Joins a servo motor to a greased joint reducer in a robot arm, and to the arm's casting. 800 a year; half work motor down, half motor up. Distances run from the reducer's seating face toward the motor.
- Reducer: 145 mm flange, sixteen M6 screws on 135 mm, 123 mm spigot 7.5 mm long. Its rotating carrier reaches 7 mm at 105 mm diameter and 15 mm at 92 mm.
- Motor: its face lies at 42 mm; 70 mm spigot, four M6 screws on 90 mm.
- The input gear's 35 mm hub turns at up to 5000 rpm, from 2 to 37 mm.
- Casting: 112 mm bore through a 16 mm wall, with M6 threads for the reducer's screws.
- Load: 311 N m and 300 N m of tilting pass between reducer and casting.
- Grease must reach neither motor nor casting, and must be drainable.

Concentric seats matter most here, because the motor's gear meshes inside the reducer. The flange is turned from 6061-T6, with the reducer, seal and motor seats cut in one chucking.

The 145 mm rim is 16 mm thick and is clamped between reducer and casting by the reducer's own screws, so the joint's load crosses it as pressure and friction. An 8 mm deep register takes the 123 mm spigot. Below it, a 100 mm recess clears the carrier and holds grease.

A 35 x 75 x 10 lip seal sits on a shoulder and runs on the gear's hub. If it leaks, a 3 mm weep hole between seal and motor lets the grease out before it enters the motor. The hole opens 5.5 mm past the casting's wall, so that grease lands inside the casting: the weep saves the motor only, and a leaking seal must be replaced. An M6 drain opens into the grease recess; with the motor up it is the vent, and the grease leaves by a plug in the arm below. The 26 mm long pilot is 111.9 mm across, 0.1 mm under the milled bore, and has a groove for a 2 mm O-ring.

The model, in build123d:

```python
"""Motor flange. z = 0 is the rim's face on the casting; the reducer seats at z = 16 and the motor at z = -26."""

import math
from typing import NamedTuple
from build123d import *

LEAD_IN = 0.5
PITCH = {3: 0.5, 4: 0.7, 5: 0.8, 6: 1, 8: 1.25, 10: 1.5, 16: 2}
CLEARANCE = {3: 3.4, 4: 4.5, 5: 5.5, 6: 6.6, 10: 11}
CASE_D = 145
CASE_PCD = 135
CASE_SCREWS = 16
CASE_SPIGOT_D = 123
ADAPTER_T, ADAPTER_PILOT_D, ADAPTER_PILOT_H, ADAPTER_REGISTER = 16, 112, 26, 8
GREASE_D, GREASE_FLOOR, GREASE_PLUG_R = 100, -4, 47
SEAL_D = 75
SEAL_SEAT = -15
WEEP_D, WEEP_Z = 3, -21.5  # lets out what passes the seal, before it reaches the motor


class Servo(NamedTuple):
    """Catalogue sizes of an AC servo motor."""
    square: float
    flange: float
    spigot: float
    pcd: float
    screw: int
    stator: float
    brake: float
    encoder: float
    shaft: float
    shaft_l: float
    shoulder: float
    key: float
    key_l: float


ARM_SERVO = Servo(80, 8, 70, 90, 6, 96, 0, 24, 19, 35, 4, 6, 22)  # 750 W


def up(z):
    return Plane.XY.offset(z)


def down(z):
    return Plane((0, 0, z), (1, 0, 0), (0, 0, -1))


def circle_of(pcd, count, start=0, x=0):
    return [polar(pcd / 2, start + 360 * k / count, x) for k in range(count)]


def polar(r, angle, x=0):
    return x + r * math.cos(math.radians(angle)), r * math.sin(math.radians(angle))


class Holes(NamedTuple):
    """Like holes in a face whose normal points out of the metal. kind: drill, flat, ream or tap."""
    face: Plane
    at: list
    d: float
    depth: float
    kind: str = "drill"
    blind: bool = False

    @property
    def drilled(self):
        """Depth of the full drill: a blind thread has three more pitches under it."""
        return self.depth + (3 * PITCH[self.d] if self.kind == "tap" and self.blind else 0)

    def seats(self, height=0):
        """Places for the screws, at a height over the face."""
        return [self.face.location * Pos(x, y, height) for x, y in self.at]


def drill(*sets):
    for holes in sets:
        with Locations(*holes.seats(-holes.depth / 2)):
            Cylinder(holes.d / 2, holes.depth, mode=Mode.SUBTRACT)
        if holes.drilled > holes.depth:
            with Locations(*holes.seats(-holes.drilled / 2)):
                Cylinder((holes.d - PITCH[holes.d]) / 2, holes.drilled, mode=Mode.SUBTRACT)


def chamfered(outline):
    """An outline of (r, z) corners; a third number chamfers that corner."""
    points = []
    for before, corner, after in zip(outline[-1:] + outline[:-1], outline, outline[1:] + outline[:1]):
        here = Vector(*corner[:2])
        ends = [here + (Vector(*other[:2]) - here).normalized() * corner[2] for other in (before, after)] if len(corner) > 2 else [here]
        points += [(p.X, p.Y) for p in ends]
    return points


def spin(outline, mode=Mode.ADD, at=Location()):
    with BuildSketch(Plane.XZ) as section:
        Polygon(*chamfered(outline), align=None)
    revolve(section.sketch.moved(at), Axis(at.position, Plane(at).z_dir), mode=mode)


CASE_AT = circle_of(CASE_PCD, CASE_SCREWS, 180 / CASE_SCREWS)
CASTING_FIT = 0.1
MOTOR_FLANGE = [(ARM_SERVO.spigot / 2, -ADAPTER_PILOT_H, LEAD_IN), ((ADAPTER_PILOT_D - CASTING_FIT) / 2, -ADAPTER_PILOT_H, 1), ((ADAPTER_PILOT_D - CASTING_FIT) / 2, 0), (CASE_D / 2, 0, LEAD_IN),
                (CASE_D / 2, ADAPTER_T, LEAD_IN), (CASE_SPIGOT_D / 2, ADAPTER_T, 1), (CASE_SPIGOT_D / 2, ADAPTER_T - ADAPTER_REGISTER), (GREASE_D / 2, ADAPTER_T - ADAPTER_REGISTER, LEAD_IN),
                (GREASE_D / 2, GREASE_FLOOR), (SEAL_D / 2, GREASE_FLOOR, 1), (SEAL_D / 2, SEAL_SEAT), (ARM_SERVO.spigot / 2, SEAL_SEAT)]
PILOT_O_RING, PILOT_GROOVE_Z, PILOT_GROOVE_W = 109, -8, 2.65
ADAPTER_HOLES = Holes(up(ADAPTER_T), CASE_AT, CLEARANCE[6], ADAPTER_T)
ARM_SERVO_TAPS = Holes(down(-ADAPTER_PILOT_H), circle_of(ARM_SERVO.pcd, 4, 45), ARM_SERVO.screw, 14, "tap", True)
DRAIN_TAP = Holes(down(-ADAPTER_PILOT_H), [(0, GREASE_PLUG_R)], 6, ADAPTER_PILOT_H + GREASE_FLOOR, "tap")
WEEP_HOLE = Holes(Plane((ADAPTER_PILOT_D / 2, 0, WEEP_Z), (0, 1, 0), (1, 0, 0)), [(0, 0)], WEEP_D, (ADAPTER_PILOT_D - ARM_SERVO.spigot) / 2 + 1)

with BuildPart() as part:
    spin(MOTOR_FLANGE)
    spin([(r, PILOT_GROOVE_Z + side * PILOT_GROOVE_W / 2) for r, side in ((PILOT_O_RING / 2, 1), (CASE_D / 2, 1), (CASE_D / 2, -1), (PILOT_O_RING / 2, -1))], Mode.SUBTRACT)
    drill(ADAPTER_HOLES, ARM_SERVO_TAPS, DRAIN_TAP, WEEP_HOLE)

result = part.part
```
